- Part of the post that holds a cable boom on a robot's elbow. One plate lies under the boom's two clamps and one over them; a single design should serve both places.
- Datum: the post's upright axis.
- Four M6 screws run through the whole stack, at ±22, ±22 mm.
- Clamps: two blocks 15 mm thick and 60 mm wide, centred at ±22 mm along the boom.
- Below the lower plate: four round pillars of 16 mm, on the screws.
- On the upper plate: an eye bolt on the axis, M10 with a 17 mm shank. The boom's top is 10 mm under this plate.
- The bundle pulls on the boom with about 100 N, 470 mm from the post.
- 600 a year.

The bundle's moment is 100 × 0.47 = 47 N m. Over clamps 44 mm apart it becomes a push and a pull of 1.07 kN, or about 0.5 kN for each screw. Pillars and screws stand in line, so the plates are mostly squeezed and hardly bent.

That allows a simple blank: 80 by 60 mm, 8 mm thick, laser-cut from 6061-T6 and tumbled. The width matches the clamps, and the length covers both with 10.5 mm to spare at each end.

Thickness is set by the eye bolt. Its 17 mm shank passes through 8 mm of thread and ends 1 mm above the boom. A thinner plate of 7 mm would let it touch.

Both plates get the tapped M10 hole, although the lower one does not use it. One part number is worth more than the saved thread.

The part in CadQuery (millimetres):

```python
"""Post plate."""

import cadquery as cq

CLEAR = {3: 3.4, 4: 4.5, 5: 5.5, 6: 6.6, 8: 9, 10: 11, 12: 13.5, 16: 17.5, 20: 22, 24: 25}

POST_L = 80
POST_W = 60
PILLAR_SPAN = 44
POST_PLATE_HOLE = 10

result = (
    cq.Workplane("XY")
    .box(POST_L, POST_W, 8, centered=(True, True, False))
    .edges("|Z")
    .fillet(6)
    .faces(">Z")
    .workplane(origin=(0, 0, 0))
    .rarray(PILLAR_SPAN, PILLAR_SPAN, 2, 2)
    .hole(CLEAR[6])
    .faces(">Z")
    .workplane(origin=(0, 0, 0))
    .hole(POST_PLATE_HOLE)
)
```
